This disc closes the side of a robot vacuum's wheel that faces away from the gearbox, and clamps the tyre against the hub. Hair must find nothing to catch on, so the visible face stays closed. Heights are from the tyre's edge on that side, inward.

The hub offers four sockets, 5.4 mm wide, on a 15 mm radius, with floors at 9.4 mm. Tapping screws of 2.6 mm come through them from the hub's side and reach down to 1.5 mm. The hub's centre, 9.6 mm across, ends at 1.8 mm, and its rim, 60.8 mm across, at 9.6 mm.

The tyre has a 59.2 mm bore before it is stretched on. Its inner rib lies from 7.3 to 9.7 mm and reaches in to 53.2 mm. Half of a brief 100 N wheel load lands here. Yearly need: 400,000.

Screws from the hub's side need something to bite, so the disc carries four bosses, 5.1 mm at the tip, that stand in the hub's sockets. They centre the disc and take side load off the screws. Their 1.95 mm pilots stop short of the face, which stays unbroken.

The rim matches the hub's 60.8 mm and ends at 7.4 mm. With the bosses on their seats, the tyre's 2.4 mm rib is left 2.2 mm. The clamp is thus set by hard stops and not by how tight the screws are.

I mould it in ABS at 1.6 mm, parted and gated at the rim's edge, where the tyre hides both marks. The face is domed by 0.8 mm and has two shallow ring grooves, 0.4 mm deep. Between the dome and the hub's centre about 1 mm stays free, so only the bosses touch the hub.

The model, in OpenSCAD:

```openscad
// Wheel disc. z = 0 is the tyre's edge on the gearbox's side, so the brief's heights are z + 17.

$fn = 180;
eps = 0.01;

// mouldings: wall, draft in degrees, lead-in chamfer
WALL = 1.6;
DRAFT = 1;
LEAD = 0.3;
SLOPE = tan(DRAFT);
RIM_R = 30.4;
TYRE_W = 17;
BEAD_W = 2.4;
BEAD_NIP = 0.1;
DOME = 0.8;
RING_GROOVES = [5.3, 26.4];
GROOVE_W = 0.8;
GROOVE_DEPTH = 0.4;
WHEEL_SCREWS = 4;
WHEEL_SCREW_R = 15;
WHEEL_PILOT = 1.95;
WHEEL_BOSS_R = 2.6;
WHEEL_SEAT_Z = -6;

BEAD_FACE = -(TYRE_W - BEAD_W) / 2 - BEAD_NIP;  // where the hub's rim ends; the disc's ends as far from the other side

face = -TYRE_W;
edge = -TYRE_W - BEAD_FACE;
small = RING_GROOVES[0];
large = RING_GROOVES[1];
DOME_STEPS = 16;

function crown(r) = face - DOME * (1 - pow(r / large, 2));
function dome_r(k) = small + (large - small) * k / DOME_STEPS;

// A drafted boss of radius r at its tip.
module post(r, root, tip) {
    translate([0, 0, root])
        cylinder(h = tip - root, r1 = r + SLOPE * (tip - root), r2 = r);
}

// A drafted hole with a lead-in, going down from its mouth, of diameter d at its end.
module bore(d, mouth, end) {
    r = d / 2 + 0.6 * SLOPE * (mouth - end);
    rotate_extrude()
        polygon([
            [0, end],
            [d / 2, end],
            [r, mouth - LEAD],
            [r + LEAD, mouth],
            [r + LEAD, mouth + eps],
            [0, mouth + eps]
        ]);
}

module groove() {
    base = GROOVE_W + 0.1;
    height = GROOVE_DEPTH + 0.2;
    top = base - 2 * height / tan(70);
    polygon([[-base / 2, 0], [base / 2, 0], [top / 2, height], [-top / 2, height]]);
}

module section() {
    difference() {
        polygon(concat(
            [[0, crown(small)]],
            [for (k = [0 : DOME_STEPS]) [dome_r(k), crown(dome_r(k))]],
            [
                [RIM_R - 0.3, face],
                [RIM_R, face + 0.3],
                [RIM_R - 0.1, edge],
                [RIM_R - 1.5, edge],
                [RIM_R - WALL, face + WALL]
            ],
            [for (k = [DOME_STEPS : -1 : 0]) [dome_r(k), crown(dome_r(k)) + WALL]],
            [[0, crown(small) + WALL]]
        ));
        for (r = RING_GROOVES)
            translate([r, crown(r) - 0.2])
                groove();
    }
}

module at_screws() {
    for (k = [0 : WHEEL_SCREWS - 1])
        rotate([0, 0, 360 * k / WHEEL_SCREWS])
            translate([WHEEL_SCREW_R, 0, 0])
                children();
}

difference() {
    union() {
        rotate_extrude()
            section();
        at_screws()
            post(WHEEL_BOSS_R - 0.05, face + 0.5, WHEEL_SEAT_Z - WALL);
    }
    at_screws()
        bore(WHEEL_PILOT, WHEEL_SEAT_Z - WALL, face + 0.8);
}
```
